- A hollow drive shaft in a robot's forearm is joined from an end piece, a tube, a middle sleeve, a second tube and another end piece. This brief is for the tube; both are the same.
- Distance between the shoulders that it spans: 469 mm.
- At each end a spigot enters it, 48.64 mm across and 12 mm long, behind a shoulder 55 mm across. The joint is pressed, then welded.
- A needle bearing 42 mm across must pass through after welding, and other shafts turn inside.
- Torque 85 N m at most, both ways; 1,420 rpm. The whole shaft is about 1.1 m between bearings and must run well below its whirling speed.
- 600 a year.

Torque is no problem for a tube of this size; whirl and truth matter more. A wide, thin tube is stiff for its weight, so I take drawn S355 tube of 55 × 3.5 mm. It matches the shoulders, welds without preheating, and its 48 mm bore lets the 42 mm bearing through.

Over 1.1 m such a tube alone whirls at about 7,300 rpm, five times its running speed. Peak torque stresses it to 85,000 × 27.5 / 351,000 = 7 MPa at the thinnest place.

Each tube is sawn and faced to 469 mm. A drawn bore is neither round nor central enough to line up five pieces, so both ends are bored to 48.6 mm. That is 0.04 mm under the spigot, which gives a light press fit and holds the shaft straight while it is welded. The bored part is 13 mm deep, 1 mm more than the spigot, so the shoulder closes on the tube's face. Both ends are alike, and the tube can't go in the wrong way round.

The part in CadQuery (millimetres):

```python
"""Outer tube."""

import cadquery as cq

LEAD_IN = 0.5

SPIGOT = 12
GUIDE_X = 790
GUIDE_HALF = 35


def make_tube(d, wall, start):
    """One of a hollow shaft's two tubes; start is where the rear one begins."""
    length = GUIDE_X - GUIDE_HALF - start
    bore = d - 2 * wall
    socket = bore + 0.6
    end = [(socket + LEAD_IN, 0), (socket, LEAD_IN), (socket, SPIGOT + 1), (bore, SPIGOT + 2)]
    profile = [(d, length), (d, 0)] + end + [(w, length - z) for w, z in end[::-1]]
    return (
        cq.Workplane("XZ")
        .polyline([(w / 2, z) for w, z in profile])
        .close()
        .revolve(360, (0, 0), (0, 1))
    )


result = make_tube(55, 3.5, 286)
```
